At the robot's shoulder a ring of screws holds the reducer to the column, close beside the swinging link arm. We need a guard over the top and front of that ring, to keep falling scrap out.

Measure from the shoulder axis and from the reducer's seat face on the column.
- The column has a round rim of radius 200. It runs 31 mm back from the seat face, to a wall.
- The reducer's flange has radius 197.5. With its screw heads it stands 47 mm forward.
- The link arm's hub passes 55 mm forward of the seat face.
- Two cast stop lugs stand proud of the rim. One ends 39° behind upright, the other begins 92° ahead of it.
- The rim has three radial M6 threads, 15 mm behind the seat face, at 17.5° behind upright and at 27.5° and 72.5° ahead.

It must survive knocks and oil mist, and come off with a hand tool. 1,000 a year.

The guard only has to bridge from a fixed rim over a fixed flange, so a curved strip does it. It is 2 mm DC01 sheet, laser cut flat with its holes and then rolled, which needs no press tool.

- **Radius.** Rolled to 200 mm inside, it lies on the column's rim and clears the reducer's flange by 2.5 mm.
- **Width.** 74 mm: 27 mm lie on the rim, 4 mm short of the wall behind, and 47 mm reach forward. That just covers the screw heads and leaves 8 mm to the moving hub.
- **Arc.** It runs from 35° behind upright to 90° ahead. That fills the space between the stop lugs, with 4° free at one end and 2° at the other.
- **Holes.** Three, 7 mm across for M6, 45° apart and 17.5° from each end. The extra millimetre takes up the scatter of rolling.

CAD program (CadQuery, mm):

```python
"""Shoulder guard.

The origin is on the shoulder axis, which is y; x points ahead and z up.
The reducer's seat face is at y = 25, and forward of it is toward -y.
"""

import cadquery as cq

SHEET = 2

GUARD_R, GUARD_Y, GUARD_WIDTH, GUARD_ARC = 200, -22, 74, (-35, 90)
GUARD_SEATS = (-17.5, 27.5, 72.5)  # between the reducer's screws

guard = (
    cq.Workplane("YZ")
    .moveTo(GUARD_Y, GUARD_R)
    .rect(GUARD_WIDTH, SHEET, centered=False)
    .revolve(GUARD_ARC[1] - GUARD_ARC[0], (0, 0, 0), (1, 0, 0))
    .rotate((0, 0, 0), (0, 1, 0), GUARD_ARC[0])
)

hole = cq.Workplane("XY", origin=(0, 40, GUARD_R - 1)).circle(7 / 2).extrude(SHEET + 2)
for angle in GUARD_SEATS:
    guard = guard.cut(hole.rotate((0, 0, 0), (0, 1, 0), angle))

result = guard
```
